Air for a window robot's fan runs in an open channel of the base; this part closes it and houses the impeller. Datum: fan axis, z from the pane. The channel's walls end at z 22.8. It is 48 mm wide in x, and its slanted sides lie 28.4 mm from the axis, their normal 35° from x. At each end it meets a tunnel roof that stops 31 mm from the point y ±74. Two 6 mm bosses rise to z 33 at (−30.4, 28.3) and (30.4, −28.3). The fan's hood rests on you at z 36 with a 35.9 mm radius spigot 1.6 deep, and its 2.9 mm screws pass through you into those bosses. The impeller has 32.5 mm radius and spans z 26.6 to 35.6; its inlet neck, 13.7 mm in radius, reaches down to z 24.4. Below you are 2,800 Pa of vacuum and damp air. Make 50,000 a year.

Leaks cost suction, so sealing comes first. The plate's flat underside lies at z 23.8 and leaves 1 mm over the channel's walls for a foam loop 1.5 mm thick. The vacuum helps to press it down. The two far corners lie well away from the screws, so an upright rib stiffens each.

The impeller runs in a round well of 36 mm radius, 3.5 mm clear of its rim. In the floor a hole of 14.2 mm radius surrounds the inlet neck with a 0.5 mm gap, which limits the air that slips back. The well's top, at z 36, receives the hood's spigot, so hood and inlet are centred on the same piece.

Two cups slip over the base's bosses with 0.25 mm of play and locate everything. Their 3 mm tops are clamped under the hood's screws.

It is moulded in ABS with a 2 mm plate; well, cups and ribs all rise the same way, so the mould simply opens.

CAD program (FreeCAD, mm):

```python
"""Duct cover."""

import math
import FreeCAD as App
import Part
from FreeCAD import Vector

PAD_Y = 74
WALL, RIB = 2, 1.2
DRAFT = 0.6  # on ribs and bosses
SPLIT = 33  # face between base and gear lids, and axis of worms and pad motors
CLEAR = 3.3
BOSS = 6
DUCT_X, DUCT_Y, DUCT_ASIDE = 24, 60, 14  # half width, half length, and how far its slanted sides keep from the pad axes
DUCT_TOP = 22.8
TUNNEL_R = 31
GASKET_W = 3
GASKET_ROOM = 1
COVER_Z = DUCT_TOP + GASKET_ROOM
FLANGE_TOP = SPLIT + 3
FAN_EAR_R = 41.5
COVER_FAN_ANGLE = 137  # two of the fan's screws also hold the duct cover
DRIVE_TURN = -55
WELL_R, WELL_FLOOR, INLET_R = 36, COVER_Z + WALL, 14.2
ENDS = (0, 180)  # the two drives are alike, half a turn apart
COVER_SCREWS = [Vector(FAN_EAR_R * math.cos(math.radians(COVER_FAN_ANGLE + turn)),
                       FAN_EAR_R * math.sin(math.radians(COVER_FAN_ANGLE + turn)), 0) for turn in ENDS]


def lean(height, angle=DRAFT):
    return abs(height) * math.tan(math.radians(angle))


def post(d, root, tip, draft=DRAFT):
    """A drafted pin, d across at its tip. Cut away, it is a drafted pocket."""
    return Part.makeCone(d / 2 + lean(tip - root, draft), d / 2, tip - root, Vector(0, 0, root))


def block(x, y, root, tip, draft=DRAFT):
    """A drafted rib or pad that spans x and y at its tip."""
    wires = []
    for z, grow in ((root, lean(tip - root, draft)), (tip, 0)):
        x0, x1 = x[0] - grow, x[1] + grow
        y0, y1 = y[0] - grow, y[1] + grow
        wires.append(Part.makePolygon([Vector(x0, y0, z), Vector(x1, y0, z), Vector(x1, y1, z),
                                       Vector(x0, y1, z), Vector(x0, y0, z)]))
    return Part.makeLoft(wires, True, True)


def at(points, part):
    return [part.translated(point) for point in points]


def across(width, centre=0):
    return centre - width / 2, centre + width / 2


def plate(half_x, half_y):
    """A plate as thick as the cover's wall, centred on the fan's axis."""
    return Part.makeBox(2 * half_x, 2 * half_y, WALL, Vector(-half_x, -half_y, COVER_Z))


def duct_plan(grow):
    """The low air duct from pad to pad; its slanted sides run beside the motors."""
    aside = PAD_Y * math.cos(math.radians(DRIVE_TURN)) - DUCT_ASIDE + grow
    slanted = plate(2 * DUCT_Y, aside).rotated(Vector(0, 0, 0), Vector(0, 0, 1), DRIVE_TURN)
    return plate(DUCT_X + grow, DUCT_Y + grow).common(slanted)


def cover_plan(grow):
    """The duct's plan between the two gear cases."""
    plan = duct_plan(grow).common(plate(2 * DUCT_X, DUCT_Y - 4 + grow))
    for y in (PAD_Y, -PAD_Y):
        plan = plan.cut(Part.makeCylinder(TUNNEL_R + 0.1 - grow, WALL + 2, Vector(0, y, COVER_Z - 1)))
    plan = plan.removeSplitter().Solids[0]
    corners = [e for e in plan.Edges if e.BoundBox.ZLength > WALL / 2]
    return plan.makeFillet(0.8, corners)


def make_duct_cover():
    parts = [post(2 * WELL_R + 3.3, COVER_Z, FLANGE_TOP)]
    # ribs that keep the far corners down on the gasket
    rib = block(across(RIB, -DUCT_X - 1), (COVER_SCREWS[0].y, DUCT_Y - 3), COVER_Z + 1, WELL_FLOOR + 4)
    parts += [rib.rotated(Vector(0, 0, 0), Vector(0, 0, 1), turn) for turn in ENDS]
    # Two cups slip over bosses of the base and locate the cover
    parts += at(COVER_SCREWS, post(BOSS + 3, COVER_Z, FLANGE_TOP))
    cover = cover_plan(GASKET_W - 0.4).multiFuse(parts).removeSplitter()

    rim = (BOSS + 0.4) / 2
    for hole in (post(BOSS + 0.25, COVER_Z, SPLIT),
                 Part.makeCone(rim + 0.4, rim, 0.4, Vector(0, 0, COVER_Z)),
                 Part.makeCylinder(CLEAR / 2, FLANGE_TOP - SPLIT, Vector(0, 0, SPLIT))):
        for cutter in at(COVER_SCREWS, hole):
            cover = cover.cut(cutter)

    # The impeller's well, with the inlet in its floor
    well = Part.makeCone(WELL_R - 0.1, WELL_R, FLANGE_TOP - 0.4 - WELL_FLOOR, Vector(0, 0, WELL_FLOOR))
    well = well.makeFillet(1.2, [e for e in well.Edges if abs(e.CenterOfMass.z - WELL_FLOOR) < 0.01])
    cover = cover.cut(well)
    cover = cover.cut(Part.makeCone(WELL_R, WELL_R + 0.4, 0.4, Vector(0, 0, FLANGE_TOP - 0.4)))
    cover = cover.cut(Part.makeCylinder(INLET_R, WALL, Vector(0, 0, COVER_Z)))
    return cover.removeSplitter()


result = make_duct_cover()
Part.show(result)
```
